A hydraulic ram on the left of a tilting machine may weep oil on the floor below. Design the tray that catches it.

- Measure across from the machine's middle, and square from the tilt axis to a line that falls 18° rearward. Lengths along the line run rearward from its nearest point to the tilt axis.
- The ram's barrel is 240 mm in diameter, centred 725 mm across. At its lowest its axis runs about 917 mm from the tilt axis, along that line.
- The frame's flat side, 880 mm across, can carry the tray from 830 to 1,970 mm along the line, with a stay above its front part.
- The tray starts 350 mm along the line and catches oil for about 1,800 mm. Its rear end may drip on a deck.
- A turntable's edge sweeps past the front inner corner, at 1,093 mm radius about the tilt axis where it is 595 mm across, and 1,070 mm at 635 mm. Keep 25 mm from it.
- Oil mist and weld spatter; six a year.

Oil needs a fall and two side walls, so this is a plain channel: 4 mm S235, laser-cut and folded twice, 285 mm wide, 90 mm high and 1,800 mm long. One flange lies flat on the frame's side for welding. The 18° fall drains the oil to the open rear end.

The channel's underside runs 1,054 mm from the tilt axis. Its floor is then about 13 mm below the barrel at its lowest, while the flanges still reach up beside it.

The front inner corner would stand in the table's path. I notch the floor there, 40 mm wide and 105 mm long, and rake the inner flange back to 240 mm. What remains keeps more than 30 mm from the table's edge. A strip of that flange stays square beside the bend. The outer flange's front corner is cut off at a slant too.

CAD program (build123d, mm):

```python
"""Near (left) tray, drawn lying on its outer flange: x runs down from the flanges' top edges to the underside,
y rearward from the front end, and z from the frame's side toward the machine's middle."""

import math
from build123d import *

def tan(degrees):
    return math.tan(math.radians(degrees))


TRAY_T, TRAY_R, TRAY_W, TRAY_H, TRAY_L = 4, 6, 285, 90, 1800
TRAY_TIP, TRAY_NOSE, TRAY_RAKE = 45, 70, 240
TRAY_NOTCH_W, TRAY_NOTCH_L = 40, 105  # the inner front corner keeps a finger's gap from the table's edge


def outline(*points, mode=Mode.ADD):
    """A polygon in the current sketch, whichever way round its points run."""
    area = sum(a[0] * b[1] - a[1] * b[0] for a, b in zip(points, points[1:] + points[:1]))
    Polygon(*(points if area > 0 else points[::-1]), align=None, mode=mode)


def leg_places(legs, angles):
    """For each leg of a bent sheet, its outer face: x along the leg from its corner, z into the metal."""
    places = [Location()]
    for leg, angle in zip(legs, angles):
        places.append(places[-1] * Pos(leg, 0, 0) * Rot(0, -angle, 0))
    return places


def bent_section(legs, angles, thickness, radius):
    """The section of a sheet whose legs, measured outside, start along x and fold up."""
    places = leg_places(legs, angles)
    starts = [0] + [thickness * tan(a / 2) for a in angles]
    flat = lambda place, x, z: ((place * Pos(x, 0, z)).position.X, (place * Pos(x, 0, z)).position.Z)
    outer = [flat(p, 0, 0) for p in places] + [flat(places[-1], legs[-1], 0)]
    inner = [flat(p, s, thickness) for p, s in zip(places, starts)] + [flat(places[-1], legs[-1], thickness)]
    with BuildSketch(Plane.XZ) as section:
        with BuildLine():
            FilletPolyline(*outer, radius=radius + thickness)
            FilletPolyline(*inner, radius=radius)
            Line(outer[0], inner[0])
            Line(outer[-1], inner[-1])
        make_face()
    return section.sketch


TRAY_LEGS = (TRAY_H, TRAY_W, TRAY_H)
TRAY_KEEP = 20  # of the inner flange stays square beside the bend

with BuildPart() as tray:
    extrude(bent_section(TRAY_LEGS, [90, 90], TRAY_T, TRAY_R), TRAY_L, dir=(0, 1, 0))
    with BuildSketch():
        outline((0, 0), (TRAY_H - TRAY_TIP, 0), (0, TRAY_NOSE))
    extrude(amount=TRAY_T, mode=Mode.SUBTRACT)
    with BuildSketch(Plane.XY.offset(TRAY_W)):  # the table's rim swings past the inner flange
        outline((0, 0), (TRAY_H, 0), (TRAY_H, TRAY_NOTCH_L), (TRAY_H - TRAY_KEEP, TRAY_NOTCH_L), (0, TRAY_RAKE))
    extrude(amount=-TRAY_NOTCH_W, mode=Mode.SUBTRACT)

result = tray.part
```
